This is the moving plate that carries four screwdrivers up and down, 150 mm a stroke, about 4,000 strokes a day. Sixty a year.

Datum: the middle of the four drivers, +y toward the guides. Each driver stands on an arm that lies on the plate along a diagonal, held by M6 screws at radii of 78 and 96 mm. The drivers' shafts go down through the plate and sweep a circle of 58 mm radius, or 63 when the arms are set outward. Two flanged ball bushings hang below at (±90, 185), each with a 40 mm pilot 8 mm long and four M5 screws on a 36 mm square. The cylinder's push rod stands on top at (0, 180), with four M6 screws on a 29 mm square. Two 12 mm hanger rods slide freely through at (±45, 150).

The worst load is a jammed screw: 400 N upward at one front driver, 35 mm in front of the datum.

Everything hangs forward of the guides, so bending at the bushings decides the section. The jam gives 400 N x 220 mm = 88 N m. Across the two bushing seats 160 mm of a 240 mm wide plate is left, and at 15 mm thick the stress is about 15 MPa. Aluminium 6061 is ample and keeps the moving weight down.

The two 40 mm seats must be parallel and at the right distance, or the bushings bind on their rods. They are bored to H7 in one set-up.

One round window of 130 mm lets all four shafts through, with 2 mm left when the arms are set outward. It is quicker to mill than four openings and leaves room for adjustment. The plate is 308 mm long, which takes in the arms' outer screws and the bushings' flanges. The M5 and M6 threads go right through, and the hangers get 12.5 mm holes. Anodised.

The model, in build123d:

```python
"""Driver plate. The middle of the four drivers is at (0, 100), and z = 0 on the underside."""

import math
from collections import namedtuple
from build123d import *

UP, DOWN = Vector(0, 0, 1), Vector(0, 0, -1)
SIDES = (-1, 1)
CUT = Mode.SUBTRACT
COARSE = {3: 0.5, 4: 0.7, 5: 0.8, 6: 1, 8: 1.25, 10: 1.5, 12: 1.75}
Holes = namedtuple("Holes", "kind d points along depth blind sink pitch")


def drilled(d, points, along, depth, blind=False, sink=0):
    return Holes("drill", d, points, along, depth, blind, sink, 0)


def tapped(d, points, along, depth, blind=False, pitch=None):
    return Holes("tap", d, points, along, depth, blind, 0, pitch or COARSE[d])


def level(points, z):
    """Plan points at one height."""
    return [(x, y, z) for x, y in points]


def corners(x, y, about=(0, 0)):
    return [(about[0] + i * x, about[1] + j * y) for i in SIDES for j in SIDES]


def polar(radius, angle, about=(0, 0)):
    return about[0] + radius * math.cos(math.radians(angle)), about[1] + radius * math.sin(math.radians(angle))


CLUSTER = (0, 100)
ROD_Y = 285
RODS = [(s * 90, ROD_Y) for s in SIDES]
PLATE_T, PLATE_W, PLATE_Y, PLATE_R, PLATE_WINDOW = 15, 240, (12, 320), 6, 130
BUSH_D = 40
BUSH_HOLES = 18
BUSH_SCREWS = [p for rod in RODS for p in corners(BUSH_HOLES, BUSH_HOLES, rod)]
HANGERS = [(s * 45, 250) for s in SIDES]
HANGER_D = 12
CYLINDER_AT = (0, 280)
PUSH_ROD_HOLES = 14.5
DIAGONALS = (225, 315, 45, 135)
ARM_SCREW_R = (78, 96)
ARM_SCREWS = [polar(r, a, CLUSTER) for a in DIAGONALS for r in ARM_SCREW_R]
BUSH_TAPS = tapped(5, level(BUSH_SCREWS, PLATE_T), DOWN, PLATE_T)
PUSH_ROD_SCREWS = corners(PUSH_ROD_HOLES, PUSH_ROD_HOLES, CYLINDER_AT)
DRIVER_PLATE_HOLES = [BUSH_TAPS, tapped(6, level(ARM_SCREWS + PUSH_ROD_SCREWS, PLATE_T), DOWN, PLATE_T), drilled(HANGER_D + 0.5, level(HANGERS, PLATE_T), DOWN, PLATE_T)]


def on(point, out=UP, across=None):
    """A place at a point, with its z along out and its x along across."""
    return Location(Plane(origin=Vector(point), x_dir=across, z_dir=out))


def outline(points, plane=Plane.XY):
    with BuildSketch(plane) as sketch:
        with BuildLine():
            Polyline(*points, close=True)
        make_face()
    return sketch.sketch


def rounded(size, radius, at=(0, 0), z=0):
    with BuildSketch(Plane.XY.offset(z)) as sketch:
        with Locations(at):
            RectangleRounded(size[0], size[1], radius)
    return sketch.sketch


def spun(points, mode=Mode.ADD):
    """Revolves (radius, z) points about z."""
    revolve(outline(points, Plane.XZ), Axis.Z, mode=mode)


def drill_size(row):
    return {"tap": round(row.d - row.pitch + 0.01, 1), "ream": round(row.d - 0.2, 1) if row.d < 13 else round(row.d) - 0.25}.get(row.kind, row.d)


def drill_depth(row):
    """To the end of the drill's full diameter."""
    return row.depth + row.blind * {"tap": 3 * row.pitch, "ream": 1}.get(row.kind, 0)


def bore(rows):
    for row in rows:
        r, pilot, end = row.d / 2, drill_size(row) / 2, drill_depth(row)
        mouth = [(row.sink / 2, 0), (r, row.sink / 2 - r)] if row.sink else [(r, 0)]
        floor = [(pilot, row.depth), (pilot, end)] if end > row.depth else []
        point = 0.6 * pilot if row.blind and row.kind != "flat" else 0
        with BuildPart(mode=Mode.PRIVATE) as hole:
            spun([(0, 0), *mouth, (r, row.depth), *floor, (0, end + point)])
        with Locations(*[on(p, row.along) for p in row.points]):
            add(hole.part, mode=CUT)


def pierce(d, points, out=UP, reach=5):
    """Plain round holes that run as far as reach to either side of their points."""
    with Locations(*[on(p, out) for p in points]):
        Cylinder(d / 2, 2 * reach, mode=CUT)


holes = DRIVER_PLATE_HOLES
slots = ()

with BuildPart() as part:
    extrude(rounded((PLATE_W, PLATE_Y[1] - PLATE_Y[0]), PLATE_R, (0, sum(PLATE_Y) / 2)), PLATE_T)
    pierce(PLATE_WINDOW, [(*CLUSTER, 0)], reach=PLATE_T)
    pierce(BUSH_D, level(RODS, 0), reach=PLATE_T)  # H7, for the bushings' pilots
    for slot in slots:
        extrude(slot, PLATE_T, dir=UP, mode=CUT)
    bore(holes)

result = part.part
```
